This part ends the barrel of a toy water gun. It holds two loose rings on a hub and grips the water hose on the jet tip. Distances run forward from the hub's rear face, along the axis.

- Hub from 0 to 9 mm, first ring to 15 mm, second ring to 20 mm. All have a 6.6 mm hole. The rings, but not the hub, have two opposite grooves in it, 3.1 mm wide and 8.1 mm across.
- The second ring is 10 mm across in front.
- A soft hose, 4 mm outside and 2.5 mm inside, comes through from behind.
- The jet tip has a 7.2 mm flange and a 5 mm nipple behind it. The nipple's 3.5 mm barb lies 2.8 mm behind the flange. Hose and tip are pushed in together from the front.
- The joint must seal at 3.3 bar.
- Fitting is by hand, from the front, without tools.
- Yearly need: 60,000.

One part can do both jobs if it snaps in and its bore squeezes the hose. Acetal suits the snap, and injection moulding with two slides forms the stem between head and hooks.

The 6.5 mm stem carries a 9.6 mm head, which holds the rings. Its rear is slit 10.5 mm deep into two prongs. Their hooks stand 0.5 mm outside the hub's hole and catch 0.2 mm behind the hub, so they are sure to pass it. The hooks are flat outside and 2.6 mm wide, so in the round hole their corners set the bend: 3.8 − √(3.3² − 1.3²) = 0.77 mm. Bending 0.77 mm over 8.2 mm strains a prong by about 3 × 1.1 × 0.77 / 8.2² = 3.8 %, which acetal still takes once.

The hose then locks the snap: each prong can move in only 0.3 mm before it touches the hose.

Over the barb the hose swells to 4.7 mm. The bore there is 4.3 mm, which squeezes the hose's wall from 0.6 to 0.4 mm, about a third.

The part in OpenSCAD (millimetres):

```openscad
// Nozzle. Holds the two rings under its head, and snaps behind the hub; the hose then keeps its two prongs apart.
// z runs forward along the axis, and the hub's rear face is at z = 22.

$fn = 96;

DRAFT = 1.0;
OVERSNAP = 0.2;
NIPPLE_LENGTH = 5;
COLLAR_BORE = 4.3;
CAGE_HUB = 22;
CAGE_END = 31;
STEM_D = 6.5;
STEM_REAR = 19.5;
CONE_END = 42;
NOZZLE_END = 43.8;
NOZZLE_CATCH = CAGE_HUB - OVERSNAP;
eps = 0.01;

r = STEM_D / 2;
bore = COLLAR_BORE / 2;
catch = NOZZLE_CATCH;

// An outline (y, z), extruded along x to both sides of the axis.
module bar(points, width) {
    rotate([90, 0, 90])
        linear_extrude(width, center = true)
            polygon(points);
}

module hook() {
    bar([
        [r - 0.9, catch],
        [r + 0.55, catch],
        [r + 0.55, catch - 0.4],
        [r - 0.3, STEM_REAR],
        [r - 0.9, STEM_REAR]
    ], 2.6);
}

module body() {
    rotate_extrude()
        polygon([
            [0, STEM_REAR],
            [r, STEM_REAR],
            [r, CONE_END],
            [4.8, CONE_END],
            [4.6, CONE_END + 1.2],
            [3.7, NOZZLE_END],
            [0, NOZZLE_END]
        ]);
}

module passage() {
    rotate_extrude()
        polygon([
            [0, STEM_REAR - 1],
            [bore + 0.2, STEM_REAR - 1],
            [bore, NOZZLE_END - NIPPLE_LENGTH],
            [bore, NOZZLE_END - 1],
            [bore + 0.3, NOZZLE_END],
            [bore + 0.3, NOZZLE_END + eps],
            [0, NOZZLE_END + eps]
        ]);
}

// The gap between the prongs, narrowing forward by the draft.
module slot() {
    start = STEM_REAR - 1;
    end = CAGE_END - 1;
    tip = 1.1 - (end - start) * tan(DRAFT);
    bar([[-1.1, start], [1.1, start], [tip, end], [-tip, end]], 10);
}

difference() {
    union() {
        body();
        for (side = [0, 1])
            mirror([0, side, 0])
                hook();
    }
    passage();
    slot();
}
```
